In a self-centering vise, something must stop the spindle from moving lengthwise, because its position sets the centre plane. The jaws carry the spindle's weight and side loads. Design that support, 1,500 a year.

Datum: floor of its seat z = 0, x along the spindle, y across; millimetres.

- Seat in the steel base: 26 long in y, 7 wide, 3.5 deep, round-ended. Two M4 threads at y = ±8.5 go 7.6 down from its floor.
- Spindle axis at z = 14. Its neck is 9 in diameter and 7 long, with 0.5 fillets, between shoulders of 13.8 diameter. The spindle is one piece and is laid in from above.
- The jaws close round the support: everything, screw heads included, must stay within |x| < 4, |y| < 12.5 and z < 23.5, and inside corners of 4.2 radius in plan.
- Design for 7.4 kN of thrust along x, as when one jaw bears first: its M16 x 1.5 thread then takes the whole of a hand's 15 N m, with greased friction of 0.12.
- Lengthwise play: 0.01 at the neck and 0.01 in the seat.

The shoulders are wider than the neck, so a closed ring could not be fitted. An open fork can.

It is milled from 42CrMo4 flat bar, hardened to 48 HRC against the rubbing shoulders, and ground on both faces to 6.99 mm. The same two faces fit the neck and the seat, each with 0.01 mm of play.

The fork is 10 mm wide with a round bottom, so it takes thrust only. Its edges are chamfered 0.3 mm to clear the neck's fillets.

At 7.4 kN the seat's flank carries 7,400 / (18.8 x 3.15) = 125 MPa on average. The thrust also tips the support with up to 7.4 kN x 12 mm = 89 N m. Tightened to 4.5 N m, the two screws clamp with about 11 kN, which holds only 11 kN x 3.1 mm = 34 N m. The seat's flanks would have to take the other 55 N m. Even yielding over their whole depth, they would need 4 x 55,000 / (18.8 x 3.15²) = 1,180 MPa, and the base, at 30 HRC, yields at about 800 MPa. So the support as drawn misses the 7.4 kN.

The seat must be 6 mm deep, with its threads ending where they do now, and the support 20.5 mm high, with the fork's round still centred on the spindle. The thrust then tips it with up to 7.4 kN x 13.3 mm = 98 N m. The flanks' share is 64 N m, which needs 4 x 64,000 / (18.8 x 5.65²) = 427 MPa. The M4 x 25 screws then engage 4.5 mm of thread. The hold of screws and seat must be tested at 7.4 kN before the series is made.

A height of 19 mm lets M4 x 25 screws engage 6 mm of thread, and their 4 mm heads end at z = 23. The screw holes leave 1.25 mm walls.

CAD program (CadQuery, mm):

```python
"""Centre support. A hardened fork in the spindle's neck. It stands in the base like a key, ground flat on both faces."""

import cadquery as cq

PLAY = 0.01  # match-ground: the support in the neck and in its seat
GRIND = 0.15  # stock on each ground face
BREAK = 0.5
FLOOR_Z = 19
M4_CLEAR = 4.5
AXIS_Z = 29.5
THREAD = 16
NECK_L = 7
SUPPORT_T, SUPPORT_W, SUPPORT_H = NECK_L - PLAY, 24, 19
SEAT_W, SEAT_DEPTH = SUPPORT_W + 2, 3.5  # a keyseat, ISO 286 7 H7; its flanks run past the support's flats
SEAT_Z = FLOOR_Z - SEAT_DEPTH
FORK_W = 10  # the jaws carry the spindle and the fork takes its thrust
FORK_CHAMFER = 0.3  # clears the neck's fillets wherever the spindle hangs in its threads
SCREWS_Y = 17

# fork and flats
flats = cq.Workplane("XY").box(SUPPORT_T, SEAT_W, SUPPORT_H, centered=(True, True, False))
fork = (
    cq.Workplane("YZ", origin=(0, 0, SUPPORT_H))
    .slot2D(2 * (SUPPORT_H - (AXIS_Z - SEAT_Z)) + FORK_W, FORK_W, 90)
    .extrude(SUPPORT_T, both=True)
)

support = (
    cq.Workplane("XY")
    .slot2D(SUPPORT_W, SUPPORT_T + 2 * GRIND, 90)
    .extrude(SUPPORT_H)
    .faces("<Z")
    .edges()
    .chamfer(BREAK)
    .intersect(flats)
    .cut(fork)
)
support = (
    support.edges("|Z or %CIRCLE")
    .edges(cq.selectors.BoxSelector((-SUPPORT_T, -THREAD / 2, SEAT_DEPTH), (SUPPORT_T, THREAD / 2, SUPPORT_H)))
    .chamfer(FORK_CHAMFER)
)
support = (
    support.faces("<Z")
    .workplane(origin=(0, 0, 0))
    .pushPoints([(0, -SCREWS_Y / 2), (0, SCREWS_Y / 2)])
    .hole(M4_CLEAR)
)

result = support
```
